This gear turns the lifting screw of a vehicle's table, rises 90 mm with it over two turns, and ends its travel both ways; 15,000 a year. Datum: the screw's foot with the table down, Z up. The screw is a ring of 309 to 338 mm diameter, with nine M5 threads on a 328 mm circle from 0° and a 4 mm dowel hole at 20°. A nylon pinion of module 3 with 24 teeth stands 216 mm from the axis, from Z -13 to 94. Inside is a fixed ring of 284 mm diameter, widening to 302 mm above Z 86. Three plastic guides set in it stand out further, to 308 mm diameter, from Z 85 up. Two screw heads, 13 mm across, stand 8 mm out of it: at -10°, Z -7 and at 10°, Z 79. They are the end stops. The deck below lies at Z -16, and a proximity switch at radius 168 mm, Z -14, must sense the gear when the table is down. Peak torque is 100 N m.

A centre distance of 216 mm with 24 teeth of module 3 calls for 120 teeth on a 360 mm pitch circle. The tooth force is only 100 / 0.18 = 556 N, about 30 MPa at the root of a 14 mm wide tooth, so cast A356 will do. A ring is gravity-die-cast, milled all over and hobbed.

The gear lies from Z -12 to 2. That puts its underside 4 mm above the deck and 2 mm from the switch. The top has a 2 mm recess that centres the screw, and the M5 heads are sunk into the underside, where they clear the deck.

The bore is 310 mm, so the gear passes the wide part of the fixed ring when it is up, and the guides with just under 1 mm to spare all round. One rounded lug reaches in to a radius of 144 mm and meets a screw head just past each end of the stroke. It is only 6 mm high: at the top it ends at Z 84, 2 mm below the wide part and 1 mm below the guides. The reamed dowel hole ties the lug's angle to the screw's thread.

The model, in build123d:

```python
"""Ring gear, with the table down. Z counts from the floor here: the screw's foot, the brief's datum, is at Z 160."""

import math
from collections import namedtuple
from build123d import *

CUT = Mode.SUBTRACT
PITCH = {2: 0.4, 3: 0.5, 4: 0.7, 5: 0.8, 6: 1.0, 8: 1.25, 10: 1.5, 12: 1.0, 16: 2.0, 22: 1.0}  # M12 and M22 are the fine threads of sensors and buttons
CLEAR = {2: 2.4, 3: 3.4, 4: 4.5, 5: 5.5, 6: 6.6, 8: 9, 16: 16.5}
Holes = namedtuple("Holes", "at d top bottom kind sink blind on", defaults=("plain", 0, False, Plane.XY))


def slope(degrees):
    return math.tan(math.radians(degrees))


def polar(r, degrees):
    return r * math.cos(math.radians(degrees)), r * math.sin(math.radians(degrees))


def circle_of(count, r, first=0):
    return [polar(r, first + 360 * k / count) for k in range(count)]


SCREW_R = 169
SCREW_FOOT = 160
SCREW_BOLT_R = 164
MODULE = 3
GEAR_TEETH = 120
BACKLASH = 0.3
GEAR_UNDER, GEAR_TOP, GEAR_BORE_R, LUG_R, LUG_HALF, LUG_HIGH = 148, 162, 155, 144, 12, 6
SCREW_BOLTS = circle_of(9, SCREW_BOLT_R)
GEAR_DOWEL = [polar(SCREW_BOLT_R, 20)]  # it sets the gear's stop lug to the screw's races
GEAR_HOLES = [Holes(SCREW_BOLTS, CLEAR[5], GEAR_UNDER, SCREW_FOOT, sink=11.3), Holes(GEAR_DOWEL, 3.97, GEAR_UNDER, SCREW_FOOT, "reamed")]


def boss(at, d, zs, draft=0, on=Plane.XY, mode=Mode.ADD):
    """Round bosses of diameter d at the first level, narrowing by their draft toward the second."""
    high, foot = abs(zs[1] - zs[0]), (Align.CENTER, Align.CENTER, Align.MIN)
    with Locations([on.location * Pos(x, y, zs[0]) * Rot(0 if zs[1] > zs[0] else 180, 0, 0) for x, y in at]):
        if draft:
            Cone(d / 2, d / 2 - high * slope(draft), high, align=foot, mode=mode)
        else:
            Cylinder(d / 2, high, align=foot, mode=mode)


def disc(d, zs, draft=0, on=Plane.XY, mode=Mode.ADD):
    boss([(0, 0)], d, zs, draft, on, mode)


def drilled(*patterns):
    for h in patterns:
        way = math.copysign(1, h.bottom - h.top)
        boss(h.at, h.d, (h.top, h.bottom), on=h.on, mode=CUT)
        if h.blind and h.kind == "tapped":
            boss(h.at, round(h.d - PITCH[h.d] + 0.01, 1), (h.bottom, h.bottom + way * 3 * PITCH[h.d]), on=h.on, mode=CUT)
        if h.sink:
            boss(h.at, h.sink, (h.top, h.top + way * (h.sink - h.d + 1) / 2), 45, h.on, CUT)


def gear_outline(teeth):
    """Involute teeth of 20 degrees, one of them on +X."""
    pitch_r = MODULE * teeth / 2
    base_r, root_r, tip_r = pitch_r * math.cos(math.radians(20)), pitch_r - 1.25 * MODULE, pitch_r + MODULE
    involute = lambda r: math.tan(math.acos(base_r / r)) - math.acos(base_r / r)
    half = lambda r: math.degrees((math.pi * MODULE - BACKLASH) / 4 / pitch_r + involute(pitch_r) - involute(max(r, base_r)))
    foot_r, step = max(base_r, root_r), 360 / teeth
    flank = (foot_r, (2 * foot_r + tip_r) / 3, tip_r)
    edges = []
    for a in (k * step for k in range(teeth)):
        for side in (1, -1):
            edges.append(Edge.make_three_point_arc(*[polar(r, a + side * half(r)) for r in flank]))
            if foot_r > root_r:
                edges.append(Edge.make_line(*[polar(r, a + side * half(r)) for r in (root_r, foot_r)]))
        edges.append(Edge.make_three_point_arc(*[polar(tip_r, a + s * half(tip_r)) for s in (-1, 0, 1)]))
        edges.append(Edge.make_three_point_arc(*[polar(root_r, a + b) for b in (half(root_r), step / 2, step - half(root_r))]))
    face = Face(Wire(edges))
    return face if face.normal_at().Z > 0 else -face


def gear_bore():
    """The ring gear's bore with its stop lug."""
    with BuildSketch() as bore:
        with Locations(Rot(0, 0, 180)):
            Circle(GEAR_BORE_R)
        with Locations((LUG_R + LUG_HALF, 0)):
            Circle(LUG_HALF, mode=CUT)
        fillet(bore.vertices().filter_by(lambda v: v.X > 0 and abs(v.Y) > 1), 9)
    return bore.face()


with BuildPart() as gear:
    extrude(Pos(0, 0, GEAR_UNDER) * gear_outline(GEAR_TEETH), GEAR_TOP - GEAR_UNDER)
    extrude(Pos(0, 0, GEAR_UNDER) * gear_bore(), LUG_HIGH, dir=(0, 0, 1), mode=CUT)
    disc(2 * GEAR_BORE_R, (GEAR_UNDER + LUG_HIGH, GEAR_TOP), mode=CUT)
    disc(2 * SCREW_R, (SCREW_FOOT, GEAR_TOP), mode=CUT)
    drilled(*GEAR_HOLES)

result = gear.part
```
